Between a small brushless motor and its propeller goes a piece that centres the propeller, drives it and can be replaced after a crash. Heights are from the motor's flat top.

- Motor side: a pilot 6.96 mm in diameter and 3 high, with three M2 threads on a 7 mm radius, 120° apart. Screw heads are 3.8 mm across and 2 high.
- Propeller: hub 12.4 mm across and 7 thick, with a 5.1 mm bore that has two flats 4.3 apart.
- Spare propellers with a plain 5 mm bore and hubs up to 8.5 mm thick must fit too.
- An M5 lock nut on a 1 mm washer holds either; together they are 7.2 to 7.8 mm high.
- Torque 0.09 N m, thrust 6 N, up to 12,765 rpm, so it must run true.
- 18,000 a year.

Running true decides the process. Stud, seat and socket are all round one axis, so I turn them from 6061-T6 bar, then mill the flats and drill the screw holes. Black anodising finishes it.

The 7 mm socket fits the pilot with 0.04 mm of play and is 3.5 mm deep, so the flange seats before the pilot bottoms. An 18 mm flange just covers the screw heads. It is 2.5 mm thick, which puts their tops at 4.5 mm. The hub's seat is at 5.5 mm and clears them by 1 mm.

The 5 mm stud ends at 22.5 mm, enough for an 8.5 mm hub, washer and nut. Flats 4.2 mm apart drive the keyed hub, and a plain bore still centres on the rounds. The weakest section is the 3.9 mm thread relief, which carries the nut's pull, so the nut's tightening torque needs a limit.

CAD program (build123d, mm):

```python
"""Propeller adapter."""

import math
from build123d import *

CLEAR_M2 = 2.2
PILOT_D = 7
ADAPTER_SCREWS, ADAPTER_SCREW_R = 3, 7
LEAD_IN = 0.3
FLANGE_D, FLANGE_T, SEAT_D, SEAT_H, SOCKET_H = 18, 2.5, 9.8, 5.5, 3.5
STUD_D = 5
STUD_H = 22.5
STUD_CHAMFER = 0.6
DRIVE_AF = 4.2
RELIEF_D, RELIEF_Z, RELIEF_W = 3.9, 10.5, 2
UP = (Align.CENTER, Align.CENTER, Align.MIN)


def polar(r, degrees):
    return r * math.cos(math.radians(degrees)), r * math.sin(math.radians(degrees))


ADAPTER_HOLES = [polar(ADAPTER_SCREW_R, 90 + 360 * i / ADAPTER_SCREWS) for i in range(ADAPTER_SCREWS)]

stud = STUD_D / 2
with BuildPart() as adapter:
    with BuildSketch(Plane.XZ):
        Polygon((0, SOCKET_H), (PILOT_D / 2, SOCKET_H), (PILOT_D / 2, LEAD_IN), (PILOT_D / 2 + LEAD_IN, 0), (FLANGE_D / 2, 0), (FLANGE_D / 2, FLANGE_T),
                (SEAT_D / 2, FLANGE_T), (SEAT_D / 2, SEAT_H), (stud, SEAT_H),
                (stud, RELIEF_Z), (RELIEF_D / 2, RELIEF_Z), (RELIEF_D / 2, RELIEF_Z + RELIEF_W), (stud, RELIEF_Z + RELIEF_W),
                (stud, STUD_H - STUD_CHAMFER), (stud - STUD_CHAMFER, STUD_H), (0, STUD_H), align=None)
    revolve(axis=Axis.Z)
    with Locations(*[(0, side * (DRIVE_AF + SEAT_D) / 2, SEAT_H) for side in (1, -1)]):
        Box(SEAT_D, SEAT_D, STUD_H, align=UP, mode=Mode.SUBTRACT)
    with Locations(*ADAPTER_HOLES):
        Cylinder(CLEAR_M2 / 2, FLANGE_T, align=UP, mode=Mode.SUBTRACT)

result = adapter.part
```
